Control cables cross the transformer room of a substation high on one wall. Design the piece that carries them from the back of the room to the front.

- At each end it meets a cross run, 120 mm wide, at the same level. The facing sides of the two cross runs are 2,894 mm apart. Where the piece meets them, these sides are cut away, and the first 7 mm of the floor with them.
- It can be fixed only to the middle 986 mm of the wall, along one long side.
- Three separate bundles lie side by side, 36 mm apart, and must be tied down about every 250 mm.
- Cables weigh up to 1.5 kg/m.
- Warm air, up to 70 °C.
- The shop makes 150 a year.

The ends are the difficulty: with only the middle 986 mm fixed, 954 mm hangs free on each side. A flat 2 mm strip would droop about 200 mm under its own weight and the cables. So I fold the edges up to a channel 120 wide and 25 high, in 2 mm DC01. Steel and cables together make 4 kg/m, which gives 18 N m at the wall's edge. On 707 mm³ that is 25 MPa, and the tip sinks little more than 1 mm.

The length is the full 2,894 mm, so the floor ends only 7 mm short of the cross runs' floors, at the same level, and the cables bridge that gap. For the ties I cut pairs of 10 × 4 slots that leave an 8 mm bridge between them: three rows, 36 mm apart, at 11 places. The tie loops round the bridge, so there are no clips to buy. Laser cutting makes all 66 slots in the same pass as the outline.

The model, in CadQuery:

```python
"""Long tray."""

import cadquery as cq

HALF = 1600
SHEET = 2
REBATE = 31
WALL_D, POST_R = REBATE + SHEET, 3
EAVE_RAIL = HALF - WALL_D
MECH_T = 6
TRAY_H, TRAY_W, LANE, TIE_PITCH = 25, 120, 36, 250
BRIDGE = 8
TIE_SLOT = (10, 4)
TRAY_Y = EAVE_RAIL - TRAY_W / 2


def bridges(points):
    """Pairs of slots through a sheet, which leave a bridge for a cable tie."""
    pitch = BRIDGE + TIE_SLOT[1]
    slots = [(x, y + side * pitch / 2) for x, y in points for side in (-1, 1)]
    return cq.Workplane("XY").pushPoints(slots).rect(*TIE_SLOT).extrude(MECH_T)


def tie_places(length):
    count = int(length // TIE_PITCH)
    return [length / 2 + (k - (count - 1) / 2) * TIE_PITCH for k in range(count)]


def tray(length, width):
    """Channel along x with a row of tie bridges for each bundle."""
    inside = (
        cq.Workplane("XY", origin=(0, 0, SHEET))
        .box(length, width - 2 * SHEET, TRAY_H - SHEET, centered=(False, True, False))
        .edges("|X and <Z")
        .fillet(POST_R)
    )
    return (
        cq.Workplane("XY")
        .box(length, width, TRAY_H, centered=(False, True, False))
        .edges("|X and <Z")
        .fillet(POST_R + SHEET)
        .cut(inside)
        .cut(bridges([(x, k * LANE) for x in tie_places(length) for k in (-1, 0, 1)]))
    )


result = tray(2 * TRAY_Y - TRAY_W, TRAY_W)
```
